Design the housing that guides a sliding camera tube on a microscope, 3,000 a year. Measured up from its lower face, it receives a base with a 43.5 mm flange at 0, a 38.45 mm register up to 2 mm and an M38 x 0.75 external thread from 3.5 to 8 mm. The tube has a 26.95 mm skirt and, at its foot, a lip 31 mm across and 2 mm high; it enters from below, rests at 6 mm, and must slide and turn freely through a 20 mm rise, then be stopped. Its skirt reaches 50.5 mm when down. An M4 brass thumbscrew, radial at 39 mm, presses on the skirt with about 205 N; its full thread runs from 14.0 to 20.55 mm from the axis and its head starts at 22.05 mm. The slide is greased, and the outside is wiped with ethanol.

The lip's top starts at 8 mm and rises 20 mm, so the chamber's ceiling goes at 28 mm. The chamber is 35 mm wide to clear the lip. Above it, a 27 mm guide bore runs to the top at 49 mm: 21 mm of guidance with 0.05 mm of play.

A tapped hole's edge would scrape the skirt. I therefore cut a groove 5 mm wide and 27.6 mm in diameter at the screw's height, which also holds grease. The guide's thick wall gives the M4 screw about 6.6 mm of full thread.

At the mouth, a 38.5 mm seat centres the base before the thread pulls it tight. The outside matches the flange at 43.5 mm, leaving 2.5 mm of wall round the seat.

Aluminium 6061-T6 tube suits this hollow shape. Seat, thread and guide are all turned from the mouth in one chucking, so they share an axis. Cross-drilling, tapping, deburring and black anodising follow.

The model, in FreeCAD:

```python
"""Body."""

import FreeCAD as App
import Part
from FreeCAD import Vector

OUTER_D = 43.5  # body and flange
EDGE = 0.3  # chamfer on turned edges
FINE_EDGE = 0.2  # chamfer on thin rims
FOOT_H = 6
FLANGE_H = 3
JOINT_D = 38
PILOT_D, PILOT_H = 38.5, 2  # H8 seat in the body, which centres the base
SPIGOT_H = 8
WELL_H = 2
RELIEF_W = 1.5  # thread reliefs
SEAM_Z = FOOT_H + FLANGE_H
BASE_H = SEAM_Z + SPIGOT_H
TUBE_Z = BASE_H - WELL_H
GUIDE_D = 27  # H8 bore of the body
LIP_H = 2
STROKE = 20
BODY_H = 49
TOP_D, BEVEL_H = 34.5, 2.2
PILOT_DEPTH = PILOT_H + 0.5
CHAMBER_D = 35
SCREW_Z = 48  # above the base's underside, which lies SEAM_Z (9 mm) below the body's lower face
SCREW_D = 4
SCREW_SINK_D = 4.6
POCKET_D, POCKET_W = 27.6, 5  # groove in the guide: holds grease, and keeps the tapped hole's edge off the tube
HOLE_Z = SCREW_Z - SEAM_Z
CHAMBER_H = TUBE_Z - SEAM_Z + LIP_H + STROKE


def half_section(*corners):
    """Points of a turned outline, from (diameter, height) pairs."""
    return [Vector(d / 2, 0, z) for d, z in corners]


def rim(piece, d, z):
    """The circular edge of that diameter at that height."""
    circles = [e for e in piece.Edges if isinstance(e.Curve, Part.Circle)]
    return [e for e in circles if abs(2 * e.Curve.Radius - d) + abs(e.Curve.Center.z - z) < 0.001]


# Barrel with its bevel, guide bore, chamber, thread relief, thread and pilot seat
outline = half_section(
    (PILOT_D, 0), (OUTER_D, 0), (OUTER_D, BODY_H - BEVEL_H), (TOP_D, BODY_H),
    (GUIDE_D, BODY_H), (GUIDE_D, CHAMBER_H), (CHAMBER_D, CHAMBER_H), (CHAMBER_D, SPIGOT_H + RELIEF_W),
    (PILOT_D, SPIGOT_H + RELIEF_W), (PILOT_D, SPIGOT_H), (JOINT_D, SPIGOT_H),
    (JOINT_D, PILOT_DEPTH + (PILOT_D - JOINT_D) / 2), (PILOT_D, PILOT_DEPTH))
profile = Part.Face(Part.makePolygon(outline + outline[:1]))
body = profile.revolve(Vector(0, 0, 0), Vector(0, 0, 1), 360)
body = body.makeChamfer(EDGE, rim(body, OUTER_D, 0) + rim(body, PILOT_D, 0) + rim(body, GUIDE_D, CHAMBER_H))
body = body.makeChamfer(FINE_EDGE, rim(body, GUIDE_D, BODY_H))

# Grease groove
body = body.cut(Part.makeCylinder(POCKET_D / 2, POCKET_W, Vector(0, 0, HOLE_Z - POCKET_W / 2)))

# Tapped hole for the thumbscrew
mouth = Vector(OUTER_D / 2, 0, HOLE_Z)
inward = Vector(-1, 0, 0)
body = body.cut(Part.makeCylinder(SCREW_D / 2, OUTER_D / 2, mouth, inward))
body = body.cut(Part.makeCone(SCREW_SINK_D / 2, SCREW_D / 2, (SCREW_SINK_D - SCREW_D) / 2, mouth, inward))

result = body
Part.show(result)
```
